Two concentric tracks on a fuel sender's circuit card must be bridged by a sliding contact that turns with the rotor. The datum is the pivot axis and the card's face; the contact line runs radially from the axis.

- Tracks: mean radii 8.5 and 14.5 mm, two contacts on each, 1.6 mm apart.
- Contact tips: 1 × 1 mm, 0.4 mm high, crowned to a 1.5 mm radius along the finger, welded on.
- Force: 0.1 to 0.3 N at each tip.
- Rotor: a flat face 2.3 mm above the card, from 10.2 to 14.5 mm beside the contact line. Pegs of 1.35 mm stand at both mean radii, 12.9 mm from that line.
- Current: 10 mA, or 125 mA in a fault.
- Life: 500,000 sweeps of 68° in petrol and ethanol.
- Quantity: 100,000 a year.

The contact must be spring and conductor at once, so I stamp it from 0.15 mm phosphor bronze in a progressive die. It stays unplated for the tip welds.

Four fingers, each 1.2 mm wide, lie along the tracks' direction of travel. They slope down at 10° when fitted and are overbent by another 10°, which springs them 1.8 mm. Over 11.3 mm of length this gives about 0.14 N, or a little less as the root gives. The stress is 0.14 × 11.3 / 0.0045 = 350 MPa, which spring-temper bronze bears.

Each finger ends in a flat toe 1.6 mm long, which seats its tip nearly square to the card. The load turns the toe by 1.5 × 1.8 / 11.3 = 0.24 rad, or 14°, against the overbend's 10°; the tip's crown takes up the 4° left. Bends have a 0.5 mm inside radius, over three times the thickness. Two 1.5 mm holes take the rotor's pegs.

The part in FreeCAD (millimetres):

```python
"""Wiper, drawn as fitted: z is the pivot axis, x the contact line, and the card's face lies at z = 4."""

from math import radians, tan
import FreeCAD as App
import Part
from FreeCAD import Vector

CARD_Z, CARD_T = 3, 1
COLLECTOR_R, BARS_R = 8.5, 14.5
HUB_TOP = 8.5
PADDLE_Z, PADDLE_END = 6.3, 14.5
WIPER_HOLE_D = 1.5
LEAF_T = 0.15
LEAF_R = 0.5
SLOPE = 10
TOE = 1.6
FINGER_W, FINGER_PITCH, SLOT_R, ROOT_END = 1.2, 1.6, 0.15, PADDLE_END - 0.2
TIP_H = 0.4
FINGERS = [r + side * FINGER_PITCH / 2 for r in (COLLECTOR_R, BARS_R) for side in (-1, 1)]
LEAF_X0, LEAF_X1 = FINGERS[0] - FINGER_W / 2, FINGERS[-1] + FINGER_W / 2
ROOT_Z, TOE_Z = PADDLE_Z - LEAF_T / 2, CARD_Z + CARD_T + TIP_H + LEAF_T / 2
KNEE = TOE / 2 + (ROOT_Z - TOE_Z) / tan(radians(SLOPE))
SLOT_END = KNEE + 0.4
WIPER_PEGS = [(x, 12.9) for x in (COLLECTOR_R, BARS_R)]

# Corners of the bent leaf, in (y, z), each with its bend radius
half = LEAF_T / 2
miter = half * tan(radians(SLOPE / 2))
knee_top = (KNEE - miter, ROOT_Z + half)
knee_bottom = (KNEE + miter, ROOT_Z - half)
toe_top = (TOE / 2 - miter, TOE_Z + half)
toe_bottom = (TOE / 2 + miter, TOE_Z - half)
bends = [
    (knee_top, LEAF_R + LEAF_T),
    (knee_bottom, LEAF_R),
    (toe_top, LEAF_R),
    (toe_bottom, LEAF_R + LEAF_T),
]

profile = [
    (ROOT_END, ROOT_Z + half),
    knee_top,
    toe_top,
    (-TOE / 2, TOE_Z + half),
    (-TOE / 2, TOE_Z - half),
    toe_bottom,
    knee_bottom,
    (ROOT_END, ROOT_Z - half),
]
outline = Part.makePolygon([Vector(LEAF_X0, y, z) for y, z in profile + profile[:1]])
wiper = Part.Face(outline).extrude(Vector(LEAF_X1 - LEAF_X0, 0, 0))
for (y, z), radius in bends:
    corner = Vector((LEAF_X0 + LEAF_X1) / 2, y, z)
    edge = min(wiper.Edges, key=lambda e: e.CenterOfMass.distanceToPoint(corner))
    wiper = wiper.makeFillet(radius, [edge])

# Slots between the fingers
for a, b in zip(FINGERS, FINGERS[1:]):
    slot = Part.makeBox(
        b - a - FINGER_W, 2 * SLOT_END, HUB_TOP, Vector(a + FINGER_W / 2, -SLOT_END, 0)
    )
    upright = [e for e in slot.Edges if e.BoundBox.ZLength > HUB_TOP / 2]
    wiper = wiper.cut(slot.makeFillet(SLOT_R, upright))

# Peg holes
for x, y in WIPER_PEGS:
    wiper = wiper.cut(Part.makeCylinder(WIPER_HOLE_D / 2, HUB_TOP, Vector(x, y, 0)))

result = wiper
Part.show(result)
```
